Design the screw that locks a cable plug to a switch. It enters a post tapped 4-40 UNC, 12 mm deep from the panel. Depths are measured back from the panel. The plug holds the screw in an open-topped channel that a cover closes: a front notch 3.2 mm wide up to depth 5.5, a room to 21.2, then a wall to 24.2 with a 4.2 mm notch and a flat seat 7 mm wide on its rear.
The user first pushes the plug home with the tip out of the way, then tightens to at most 0.25 N m by hand or with a flat screwdriver, which presses about 450 N on the seat. The screw must never fall out. A neighbouring plug's knob, 9.5 mm across, ends at depth 45 and lies only 13.6 mm from this screw's axis, so fingers need to grip behind it. 100,000 are needed a year.

All features are round and in line, so the screw is turned from free-cutting steel, then threaded, knurled, slotted and zinc plated.

An 8 mm collar bears on the seat, 34 mm from the tip, which puts 9.8 mm of the screw into the post. The tip is 2.8 mm across, which leaves room for plating within the thread's tolerance. At 450 N the thread carries 450 / 3.8 mm² = about 120 MPa on its stress area.

A 5 mm keeper cannot pass the 4.2 mm notch. It ends 14 mm ahead of the collar; less the 3 mm wall, that lets the screw slide back 11 mm and brings the tip 1.2 mm behind the panel plane. The journal between them is 3.8 mm.

With a length of 63 mm the knob starts at depth 49, behind the neighbour's. It is 9.5 mm across with a diamond knurl, and its slot is 1.2 mm wide and 1.5 mm deep.

The model, in CadQuery:

```python
"""Long thumbscrew, along z from its tip to the knob. When it is tightened, the panel lies at z = 9.8."""

import cadquery as cq

THRUST_WALL = 3
JACK_TRAVEL = 11
JACK_D = 2.8
JACK_POINT = 0.7
JACK_THRUST = 34
JACK_LONG = 63
KEEPER_D, KEEPER_L, JOURNAL_D = 5, 4, 3.8
COLLAR_D, COLLAR_L, SHANK_D, KNOB_D, KNOB_L = 8, 2.5, 4.8, 9.5, 4.2
KNURL_TEETH, KNURL_HELIX, KNURL_CUT = 24, 30, 0.35
SLOT_W, SLOT_DEPTH, BREAK = 1.2, 1.5, 0.4
KEEPER_END = JACK_THRUST - THRUST_WALL - JACK_TRAVEL

length = JACK_LONG

steps = [(JACK_D, KEEPER_END - KEEPER_L), (KEEPER_D, KEEPER_END), (JOURNAL_D, JACK_THRUST),
         (COLLAR_D, JACK_THRUST + COLLAR_L), (SHANK_D, length - KNOB_L), (KNOB_D, length)]
screw = cq.Workplane("XY")
start = 0
for d, end in steps:
    screw = screw.union(cq.Workplane("XY", origin=(0, 0, start)).circle(d / 2).extrude(end - start))
    start = end
screw = screw.edges("%CIRCLE").filter(lambda e: e.radius() > KEEPER_D / 2 + 0.1).chamfer(BREAK)
screw = screw.faces("<Z").edges().chamfer(JACK_POINT)

for hand in (1, -1):  # diamond knurl
    groove = (
        cq.Workplane("XY")
        .box(KNURL_CUT, KNURL_CUT, 2 * KNOB_L)
        .rotate((0, 0, 0), (0, 0, 1), 45)
        .rotate((0, 0, 0), (1, 0, 0), hand * KNURL_HELIX)
        .translate((0, 0, length - KNOB_L / 2))
        .val()
    )
    grooves = (
        cq.Workplane("XY")
        .polarArray(KNOB_D / 2, 0, 360, KNURL_TEETH)
        .eachpoint(lambda loc: groove.moved(loc))
    )
    screw = screw.cut(grooves)

screw = screw.cut(cq.Workplane("XY", origin=(0, 0, length)).box(KNOB_D, SLOT_W, 2 * SLOT_DEPTH))

result = screw
```
